We need the cross members that carry the head's column on a patrol robot's steel frame, 240 a year. Take the middle of the member as datum.

Each one spans two S235 rails, 30 mm high and level with it, whose inner faces are 352 mm apart. The column stands on a steel seat, 160 × 160 × 8 mm, held between two such members. The seat meets the member's side face over the middle 160 mm, from 8 to 16 mm above the datum. A flat cover plate lies 16 mm above the datum, so nothing may rise higher.

The worst load is a push on the head that nearly tips the robot. It puts 1.1 kN up or down on each member at mid-span. The whole frame is joined first and coated afterwards. It lives outdoors, under covers.

The member is a short beam with a load at its middle, joined to steel on three sides, so I weld it from the same steel. Square tube of 30 × 30 × 2 mm matches the rails' height and gives the seat a flat side to be welded to. Its top lies 15 mm above the datum, 1 mm under the cover plate.

Taken as simply supported, it bends with 1,100 × 0.352 / 4 = 97 N m. The section, less its vent hole, has a modulus of about 1.7 cm³, so the stress is about 57 MPa, against a yield of 235.

The tube is sawn square to 352 mm and needs no other shaping. Welding closes both its ends, so the air inside needs a way out: a 4 mm vent in the middle of the underside, where rain cannot fall in.

The part in build123d (millimetres):

```python
"""Top cross."""

from functools import cache
from build123d import *

FLANK_FLANGE_Y = 191
TUBE = 30
TUBE_WALL = 2
TUBE_R = 3
LEG_Y = FLANK_FLANGE_Y
VENT = 4


def on(point, way=(0, 0, 1), x=None):
    """A place whose z axis points the given way."""
    return Plane(point, x_dir=x, z_dir=way).location


def rods(places, d, length, proud=0):
    """Round bars that start proud above each place and run down its axis: holes to subtract, or bosses to add."""
    return [place * Solid.make_cylinder(d / 2, length + proud, Plane.XY.offset(-length)) for place in places]


def on_tube(stations, way):
    """Places on one face of a tube that lies along x."""
    return [on(Vector(x, 0, 0) + Vector(way) * TUBE / 2, way) for x in stations]


def square_tube(length, holes):
    with BuildPart() as tube:
        with BuildSketch(Plane.YZ):
            RectangleRounded(TUBE, TUBE, TUBE_R)
            RectangleRounded(TUBE - 2 * TUBE_WALL, TUBE - 2 * TUBE_WALL, TUBE_R - TUBE_WALL, mode=Mode.SUBTRACT)
        extrude(amount=length / 2, both=True)
        add([rod for places, d in holes for rod in rods(places, d, TUBE_WALL + 1, 1)], mode=Mode.SUBTRACT)
    return tube.part


TOP_CROSS = 2 * LEG_Y - TUBE, [(on_tube([0], (0, 0, -1)), VENT)]


@cache
def make_top_cross():
    return square_tube(*TOP_CROSS)


result = make_top_cross()
```
